A 1.2 kg three-rotor craft stands on three of these, one on the side face of each arm. The arm is 12.8 mm square and its underside is 86.2 mm above the ground. Each arm leaves 45 mm of its side face free, and 60 mm along its length below that.

Motor wires hang up to 4.6 mm deep under the arm, and whatever holds the leg must not squeeze them. Two of the arms fold against the third, leaving 14 mm between side faces. On one side two legs share that gap, face to face.

Take a landing at three times the weight, shared by three legs: 12 N up through each foot. Beginners also land with some sideways drift, on a hard court. Legs will be lost, so changing one should take a minute. We need 120 a year plus spares.

A flat leg laser-cut from 3 mm acetal lies against the arm's side and fits easily in the folded gap: where two share it, they take 6 of the 14 mm and their ties 2 more. Acetal is tough, and at 3 mm it can flex sideways when the craft drifts on landing.

The top covers the full 12.8 mm side of the arm for 36 mm, making the leg 99 mm high. Two slots of 3.6 × 3 mm sit directly below the arm's underside. A cable tie through each closes on the wood, and the motor wires pass outside it. To change a leg, cut two ties.

The rounded foot is centred within 0.5 mm of the middle between the slots, so the landing force runs straight up between the ties. A spine at least 5.7 mm wide carries it. Between 18 and 73.5 mm up, most of the rest is opened into a lattice with a 2.6 mm rim and 2.2 mm rungs to save weight. The window corners have 0.8 mm radii against cracking.

The part in OpenSCAD (millimetres):

```openscad
// Leg, drawn lying flat: y is the height above the ground, x runs along the arm and z through the thickness.

$fn = 96;

BOOM = 12.8;
BOOM_TOP = 99;
BOOM_LOW = BOOM_TOP - BOOM;
LEG_T = 3;
LEG_RIM = 2.6;
LEG_RUNG = 2.2;
LEG_R = 0.8;
LEG_TOP = -36;
LEG_NECK = [-39, 87];
LEG_SHOULDER = [-47, 75];
LEG_INNER = [-27, 41];
LEG_FOOT = [-22, -11];
LEG_OUTER = [2.5, 44];
LEG_KNEE = [0.5, 81];
LEG_FOOT_R = 2.5;
LEG_SPINE = [-23, -16.5];
LEG_RUNGS = [18, 29, 40, 51.5, 63, 73.5];
LEG_TIES = [-7, -25];
LEG_SLOT = [3.6, 3];
LEG_SLOT_R = 0.5;

// centre of the circle through three points
function arc_centre(a, b, c) =
    let (u = b - a, v = c - a)
    a + [v.y * (u * u) - u.y * (v * v), u.x * (v * v) - v.x * (u * u)] / (2 * cross(u, v));

// points of the arc from a through b to c
function arc(a, b, c) =
    let (
        m = arc_centre(a, b, c),
        r = norm(a - m),
        from = atan2(a.y - m.y, a.x - m.x),
        to = atan2(c.y - m.y, c.x - m.x)
    )
    [for (i = [0:$fn]) let (t = from + (to - from) * i / $fn) m + r * [cos(t), sin(t)]];

module round_outer(r) {
    offset(r = r) offset(delta = -r) children();
}

module round_inner(r) {
    offset(r = -r) offset(delta = r) children();
}

module leg_outline() {
    polygon(concat(
        [[0, BOOM_TOP], [LEG_TOP, BOOM_TOP], LEG_NECK],
        arc(LEG_SHOULDER, LEG_INNER, [LEG_FOOT[0], 0]),
        arc([LEG_FOOT[1], 0], LEG_OUTER, LEG_KNEE)
    ));
}

// what the rim, the spine and the rungs leave open
module windows() {
    round_outer(LEG_R)
        difference() {
            intersection() {
                offset(delta = -LEG_RIM) leg_outline();
                translate([-BOOM_TOP, LEG_RUNGS[0]])
                    square([2 * BOOM_TOP, LEG_RUNGS[5] - LEG_RUNGS[0]]);
            }
            translate([LEG_SPINE[0], 0])
                square([LEG_SPINE[1] - LEG_SPINE[0], BOOM_TOP]);
            translate([LEG_SPINE[0] - BOOM_TOP, 0])
                square([BOOM_TOP + 1, LEG_RUNGS[3]]);
            for (y = LEG_RUNGS)
                translate([0, y])
                    square([2 * BOOM_TOP, LEG_RUNG], center = true);
        }
}

// the foot has a larger corner radius than the top
module rounded_outline() {
    intersection() {
        round_outer(LEG_R) round_inner(LEG_R) leg_outline();
        union() {
            round_outer(LEG_FOOT_R) leg_outline();
            translate([-BOOM_TOP, LEG_RUNGS[0]])
                square([2 * BOOM_TOP, BOOM_TOP]);
        }
    }
}

module leg() {
    linear_extrude(LEG_T)
        difference() {
            rounded_outline();
            windows();
            for (x = LEG_TIES)
                translate([x, BOOM_LOW - LEG_SLOT.y / 2])
                    round_outer(LEG_SLOT_R) square(LEG_SLOT, center = true);
        }
}

leg();
```
